- One of two parallel side pieces that carry the free-running nose axle of a small robot.
- Datum: upper rear axle, at 0, 0; x forward, y down along the fork. In mm.
- Fixed cross axles, 4.7 over arms of 1.8, at (0, 0) and (16, 0). Each is 15.6 long and passes through both side pieces and 7.8 of other parts between them.
- Nose axle, 4.7 across its tips, turns at (0, 24). Its wheels are 32 in diameter, and nothing may touch the floor before they do.
- Worst load: 1 N per side piece at the nose axle, when the robot is set down nose first.
- Free positions should take other toy-brick axles and pins at 8 pitch.
- Indoors, dry; two a year.

The short axles leave (15.6 - 7.8) / 2 = 3.9 mm for each side piece, so that is the thickness. An L would join the three axles. I close it with a quarter-ellipse band 4.6 mm wide, which braces the long leg against the short one.

It is printed flat in PA12, so the nose axle's bearing comes out round. That hole is 4.9 mm, giving 0.2 mm of play. The two fixed axles sit in cross bores 0.08 mm tight, and a 1 mm slit beside each lets the bore give a little.

The legs are 7.4 mm wide. Pockets on both faces leave a 1.4 mm web inside a 1.05 mm rim, enough for 1 N. The long leg runs on to a spare cross bore at 32 mm, and three more round holes fill the grid. Its end lies 8 + 3.7 = 11.7 mm from the nose axle, inside the wheel's 16 mm radius, so it stays off the floor.

The three free round holes are recessed for pins. A toy-brick pin has a collar 6 mm across and 0.8 mm high, and a step only 5.5 mm wide and 0.3 mm deep would leave the collar outside and hold the next part 0.8 mm off. So these holes have recesses 6.2 mm wide and 0.8 mm deep on both faces, with 3.9 - 2 x 0.8 = 2.3 mm of bore between them to grip the pin. The solid ring round every round hole is 7.4 mm across, as wide as the leg, which leaves (7.4 - 6.2) / 2 = 0.6 mm of wall round a recess; a 7.0 mm ring would leave 0.4 mm. The nose axle's hole takes no pin, so it has the small step and keeps 3.9 - 2 x 0.3 = 3.3 mm of bearing.

The part in CadQuery (millimetres):

```python
"""Fork beam. Thin 3 x 5 beam with a quarter-ellipse edge: the corner hole at the origin, the short side along X."""

import cadquery as cq

M = 8.0  # stud pitch
TIGHT = 0.08  # interference of cross bores, across the tips and across each arm, as stock elements have it; prints are fitted to them
HOLE_D = 4.9
RECESS_D, RECESS_H = 6.2, 0.8  # takes a pin's collar, 6.0 across and 0.8 high
AXLE_D, AXLE_ARM = HOLE_D - 0.2, 1.8  # cross axle: across its tips, 0.2 under the round hole it runs in, and the width of its arms
BAR_HOLE = 3.12
BEAM_W, THIN = 7.4, 3.9
SLIT_W, SLIT_L = 1.0, 4.0  # slits beside cross bores; the length runs from the bore's centre, and LEAD comes off it
LEAD = 0.3  # depth and width of the square step at the mouths of the nose axle's hole
WEB = 1.4
FORK_A, FORK_B, FORK_HOLE, FORK_BAND = 2 * M, 4 * M, 3 * M, 4.6


def turned(*points):
    """A solid of revolution about Z through (radius, z) points."""
    return cq.Workplane("XZ").polyline(points).close().revolve(360, (0, 0, 0), (0, 1, 0))


def cross_hole(length, recess=RECESS_H, wide=RECESS_D):
    """A pin hole about Z, centred, with a recess at both ends."""
    h, r, big = length / 2, HOLE_D / 2, wide / 2
    return turned((0, -h), (big, -h), (big, recess - h), (r, recess - h), (r, h - recess), (big, h - recess), (big, h), (0, h))


def cross(d, arm):
    return cq.Sketch().rect(d + 1, arm).rect(arm, d + 1).circle(d / 2, mode="i")


def cross_bore():
    """Grips an axle on its flanks, and a bar on its four inner corners."""
    return cross(AXLE_D - TIGHT, AXLE_ARM - TIGHT).circle(BAR_HOLE / 2).clean()


r, rim = BEAM_W / 2, 1.05
keyed = [(0, 0), (FORK_A, 0), (0, FORK_B)]
plain = [(M, 0), (0, M), (0, 2 * M)]  # free, for pins
bearing = (0, FORK_HOLE)  # the nose axle turns here


def frame(inset):
    return (
        cq.Sketch()
        .ellipse(FORK_A + r - inset, FORK_B + r - inset)
        .ellipse(FORK_A + r - FORK_BAND + inset, FORK_B + r - FORK_BAND + inset, mode="s")
        .push([(FORK_B, FORK_B)])
        .rect(2 * FORK_B, 2 * FORK_B, mode="i")
        .reset()
        .push([(FORK_A / 2, 0)])
        .slot(FORK_A, BEAM_W - 2 * inset)
        .reset()
        .push([(0, FORK_B / 2)])
        .slot(FORK_B, BEAM_W - 2 * inset, angle=90)
        .reset()
        .clean()
    )


body = cq.Workplane("XY").placeSketch(frame(0)).extrude(THIN / 2, both=True)

pockets = (
    frame(rim)
    .push(keyed)
    .circle(r - 0.4, mode="s")
    .reset()
    .push([*plain, bearing])
    .circle(r, mode="s")
    .reset()
)
for way in (1, -1):
    body = body.cut(cq.Workplane("XY", origin=(0, 0, way * WEB / 2)).placeSketch(pockets).extrude(way * THIN))

bore = cq.Workplane("XY").placeSketch(cross_bore()).extrude(M, both=True)
for at in keyed:
    body = body.cut(bore.translate((*at, 0)))

slit = cq.Workplane("XY").box(SLIT_L - LEAD, SLIT_W, THIN, centered=(False, True, True))
for at, toward in zip(keyed, (90, 180, 270)):  # a slit joins each cross bore to the next pocket
    body = body.cut(slit.rotate((0, 0, 0), (0, 0, 1), toward).translate((*at, 0)))

for at in plain:
    body = body.cut(cross_hole(THIN).translate((*at, 0)))
# a small step leaves the bearing longer
body = body.cut(cross_hole(THIN, LEAD, HOLE_D + 2 * LEAD).translate((*bearing, 0)))

result = body
```
